- Cushions a sliding rod as it reaches the end of its travel; one at each end, 40,000 a year.
- The rod is 11.97 mm across. A steel collar, 20 mm across, is pinned to it and backs the buffer. The buffer travels with the rod and must stay against the collar by itself.
- It lands on a flat housing face round the rod. At one end this lies in a sleeve 23.8 mm across, which closes to 22.6 in the last 0.6 mm.
- At full speed on 12 V: 1.5 J of moving energy, while the motor pushes on with 2,450 N. The force must stay below 7.5 kN, and the rod may overrun by about 3 mm.
- Grease, -40 to +100 °C.

With the motor still pushing, a soft buffer would bottom out and a hard one would pass the shock on. At about 2.5 kN/mm it sinks 2.4 mm: it stores ½ × 2.5 × 2.4² = 7.2 J, against 1.5 J plus 2,450 N × 2.4 mm = 7.4 J. The force is 6 kN. The stiffness is an estimate, to be tested.

A thermoplastic elastomer (TPE) of about 55 Shore D suits this at room temperature, and it can be injection moulded as a plain ring. It misses the needs at both ends of the temperature range. At 100 °C it is about half as stiff, and by the same sum sinks about 4.5 mm instead of 3 mm; at -40 °C it is over three times as stiff, and the force reaches about 7.8 kN instead of 7.5 kN. Another shape alone won't do: the stiffness of this TPE changes over sixfold, and the needs allow 3.2-fold. The needs ask for 2 to 6.4 kN/mm from -40 to +100 °C, and no common elastomer gives that in this room. On the ring's section of 186 mm², 2 kN/mm takes a modulus of 2,000 × 7 / 186 = 75 MPa. Silicone rubber changes little with temperature, but has only about 10 MPa; a polyurethane that is hard enough stiffens in the cold even more than this TPE.

So this ring can't meet all the needs, and the lead engineer must choose a way out before it is made. One is to cut the motor's current as the buffer lands. The control unit already halts the rod 1 mm before that, so a landing at full speed means that it has failed, and the cut must not depend on it: it takes an end switch in the motor's circuit at each end. If the push ends within 0.5 mm, the ring has to store 1.5 J plus 2,450 N × 0.5 mm = 2.7 J. At 100 °C, with about 1.25 kN/mm, it then sinks 2.1 mm; at -40 °C, with about 7.6 kN/mm, the force is 6.4 kN. Both are within the limits, but only as long as the cut works: if it fails, the misses above stand. The other way is steel disc springs, which keep their stiffness and need no such cut. They take about twice the buffer's length, so both collars would have to move along the rod, and the arm of the position sensor, which rests on the inner one, would have to be changed to reach it still. Either way, the buffer must be tested at both ends of the temperature range.

The ring is 7 mm long and 19.5 mm across. Squeezed to 4.6 mm, it swells to about 22.5 mm, which the sleeve still just clears. At 2 kN/mm it would be squeezed to 4 mm and swell to about 23.6 mm, too wide for the sleeve's narrow end; a buffer that soft must be no more than 18.7 mm across, which swells to about 22.5 mm.

The bore is 11.7 mm at its narrow end, so it grips the rod and needs no fastening. Bore and outside taper by 0.6° to leave the mould, which parts at one end face. The edges at the other end are rounded by 0.5 mm.

The model, in build123d, is the ring of TPE of about 55 Shore D, which stands until that choice is made:

```python
"""Buffer. Grips the rod beside its collar and lands on the housing. Neither turns, so the stop can't wedge the screw that drives the rod."""

import math
from build123d import *

BUFFER_D = 19.5
BUFFER_BORE = 11.7
BUFFER_L = 7


def slope(degrees):
    return math.tan(math.radians(degrees))


def lying_at(shape, axis, value):
    """The edges of a shape that lie in the plane at value along axis."""
    return ShapeList(e for e in shape.edges() if all(abs(e.position_at(t).dot(axis.direction) - value) < 1e-4 for t in (0, 0.4, 1)))


def turned(*points):
    """A body of revolution about z through points (radius, z)."""
    with BuildPart() as body:
        with BuildSketch(Plane.XZ):
            Polygon(*points, align=None)
        revolve(axis=Axis.Z)
    return body.part


outer, inner, draft = BUFFER_D / 2, BUFFER_BORE / 2, BUFFER_L * slope(0.6)
with BuildPart() as buffer:
    add(turned((inner + draft, 0), (outer, 0), (outer - draft, BUFFER_L), (inner, BUFFER_L)))
    fillet(lying_at(buffer, Axis.Z, BUFFER_L), 0.5)

result = buffer.part
```
